Background: a tractor's side frame has two upright walls, and round cross tubes pass through both. The outer wall needs reinforcement where each tube goes through.

What it must do:
- Fit round a steel tube of 165.1 mm outside diameter and hold it fast.
- Lie against the inner face of a steel wall 12.7 mm thick and stay fixed to it.
- At the front tube, the wall has six M10 threads on a 193 mm circle, for M10 × 20 bolts. At the rear tube it has none. The same piece should serve both.
- Help carry 75 kN square to the tube, from bending when a wheel is heavily laden.
- Stay within the 160 mm between the walls, where an arm swings near the front tube.
- Quantity: 40 a year.

A ring of plate, welded to the tube and the wall, is all this needs. Alone, the 12.7 mm wall would hold the tube on a narrow edge. A ring of 9.5 mm S355 brings the seat to 22.2 mm, and 75 kN over 165 × 22.2 mm is 20 MPa. It also gives the tube a second weld, some way from the first.

The bore is 165.25 mm, 0.15 mm over a tube of true size, so it slides on and still leaves a tight joint for the weld. But ordinary structural tube may be 1% over its size, here 1.65 mm, and such a tube doesn't go in. So measure the tubes before the rings and walls are cut, across their widest, and make the bore 0.15 mm over the largest, and the walls' holes for the tubes likewise. The outside is 220 mm. With six 11 mm holes on the wall's circle, about 8 mm of metal remains on each side of a hole.

An M10 × 20 bolt passes the ring and has 10.5 mm of thread in the wall, so it doesn't come out at the far side. At the rear tube the holes stay empty, which is cheaper than keeping two kinds of ring. Laser cutting makes bore, holes and outline in one go.

CAD program (build123d, mm):

```python
"""Outer collar."""

import math
from collections import namedtuple
from build123d import *

T10 = 9.53
CLEAR = {3: 3.4, 4: 4.5, 5: 5.5, 6: 6.6, 8: 9, 10: 11, 12: 13.5, 14: 15.5, 16: 17.5, 18: 19}
WELD_FIT = 0.15
Pipe = namedtuple("Pipe", "d wall")
OUTER_TUBE = Pipe(165.1, 7.938)
COLLAR = 220
COLLAR_BOLTS = (193, 6)


def along(start, angle, distance):
    return (start[0] + distance * math.cos(math.radians(angle)), start[1] + distance * math.sin(math.radians(angle)))


def circle_of(diameter, count, at=(0, 0), start=0):
    return [along(at, start + 360 * k / count, diameter / 2) for k in range(count)]


def pierce(d, *points):
    """Round holes in the sketch that is being drawn."""
    with Locations(*points):
        Circle(d / 2, mode=Mode.SUBTRACT)


pipe = OUTER_TUBE

with BuildPart() as collar:
    with BuildSketch():
        Circle(COLLAR / 2)
        pierce(pipe.d + WELD_FIT, (0, 0))
        pierce(CLEAR[10], *circle_of(*COLLAR_BOLTS))
    extrude(amount=T10 / 2, both=True)

result = collar.part
```
